- The last change gear between a lathe's spindle and its feed box; the operator swaps it for other pitches.
- Must turn at 3/4 of the speed of a 45-tooth first gear, through an idler.
- Idler: 127 teeth, module 1.25, 14 mm wide.
- Shaft: 16 mm, with a 5 mm key, 10 mm long with round ends, standing 2 mm proud.
- A circlip behind and an 18 mm washer in front clamp it endwise.
- Any gear of the set must fit either end of the train, either way round.
- Torque as the last gear: at most 23 N m, when an overload pin further on breaks; about 9 in hard threading.
- Torque as the first gear: at most 36.5 N m and about 14.5, when it drives a 120-tooth gear fixed to the idler, and a 40-tooth gear is last.
- Dry, behind a closed cover, greased by hand.
- 300 a year.

The ratio settles the count: 45 / 0.75 = 60 teeth, since the idler doesn't change it. At module 1.25 that is 77.5 mm over the tips.

Because the gear is swapped by hand and may go on either way round, it is a plain disc with no hub. It is 14 mm wide, the same as the idler, so the whole face works.

At 23 N m a tooth carries 23 / 0.0375 = 613 N, about 83 MPa in bending. The key is the weak spot. Its straight flank is only 5 × 2 mm, and alone it would see 23,000 / 8 / 10 = 290 MPa as the pin breaks. The clamped faces take part of that, and hard threading brings only about 115.

At the first end the pin lets through up to 23 × 60/120 × 127/40 = 36.5 N m. The teeth bear that easily, at about 132 MPa, but the key alone would see 36,500 / 8 / 10 = 456 MPa, past the yield of untreated C45 at about 340. The keyway may bruise, so it and the key must be looked at whenever a pin breaks in that setting. Hard threading there brings about 180, which they bear.

C45 is turned, broached and hobbed. The teeth are hardened against wear with little grease, and the bore is ground so that each gear of the set runs true.

CAD program (CadQuery, mm):

```python
"""Change gear 60."""

import math
import cadquery as cq


def polar(r, angle, centre=(0, 0)):
    return centre[0] + r * math.cos(math.radians(angle)), centre[1] + r * math.sin(math.radians(angle))


def bearing_of(a, b):
    """The angle at which b lies, seen from a."""
    return math.degrees(math.atan2(b[1] - a[1], b[0] - a[0]))


def apex(a, ra, b, rb):
    """The point at ra from a and rb from b, to the left of the line from a to b."""
    d = math.dist(a, b)
    return polar(ra, bearing_of(a, b) + math.degrees(math.acos((ra * ra + d * d - rb * rb) / (2 * ra * d))), a)


def meshing(phase, count, at, other_count, other_at):
    """The angle at which a gear has a tooth, when its mate has one at phase."""
    line = bearing_of(at, other_at)
    return line + 180 + (180 + (line - phase) * count) / other_count


KEYS = {16: (5, 5, 3), 19: (6, 6, 3.5), 20: (6, 6, 3.5), 24: (8, 7, 4), 25: (8, 7, 4), 72: (12, 8, 5)}  # DIN 6885: width, height, depth in the shaft
KEY_PLAY, KEY_TOP = 0.04, 0.2
AXIS_Z = 1148
RODS_Y = -128
SCREW_Z = 880
HEAD_M = 2
TAKEOFF_T = 48
REVERSE_AXIS = polar(HEAD_M * TAKEOFF_T, 225, (0, AXIS_Z))
CHANGE_M = 1.25
CHANGE_B = 14
CHANGE_TEETH = (45, 127, 60)
UPPER_AXIS = (RODS_Y, SCREW_Z)
SWING_R = CHANGE_M * sum(CHANGE_TEETH[1:]) / 2
SWING_AXIS = apex(REVERSE_AXIS, CHANGE_M * sum(CHANGE_TEETH[:2]) / 2, UPPER_AXIS, SWING_R)
SWING_PHASE = meshing(0, CHANGE_TEETH[0], REVERSE_AXIS, CHANGE_TEETH[1], SWING_AXIS)


def toothed(module, count, phase=0):
    """The outline of a disc with 20 degree involute teeth, one of which stands at the angle phase."""
    pitch, angle = module * count / 2, math.radians(20)
    base, root, tip = pitch * math.cos(angle), pitch - 1.25 * module, pitch + module
    involute = lambda r: math.tan(math.acos(base / r)) - math.acos(base / r)
    thick = module * (math.pi / 2 - 0.05)
    half = lambda r: math.degrees(thick / pitch / 2 + involute(pitch) - involute(r))
    outline = cq.Workplane("XY")
    for k in range(count):
        middle = phase + 360 * k / count
        up, down = [[polar(r, middle + side * half(r)) for r in (root, (root + tip) / 2, tip)] for side in (-1, 1)]
        outline = outline.lineTo(*up[0]) if k else outline.moveTo(*up[0])
        outline = (
            outline.threePointArc(up[1], up[2])
            .threePointArc(polar(tip, middle), down[2])
            .threePointArc(down[1], down[0])
        )
    return outline.close()


module = CHANGE_M
count = CHANGE_TEETH[2]
width = CHANGE_B
bore = 16
phase = meshing(SWING_PHASE, CHANGE_TEETH[1], SWING_AXIS, CHANGE_TEETH[2], UPPER_AXIS)

key_width, key_height, key_depth = KEYS[bore]
keyway = cq.Workplane("XY").box(
    bore / 2 + key_height - key_depth + KEY_TOP,
    key_width + KEY_PLAY,
    width,
    centered=(False, True, False),
)

result = (
    toothed(module, count, phase)
    .extrude(width)
    .faces(">Z")
    .workplane(origin=(0, 0, 0))
    .hole(bore)
    .cut(keyway)
)
```
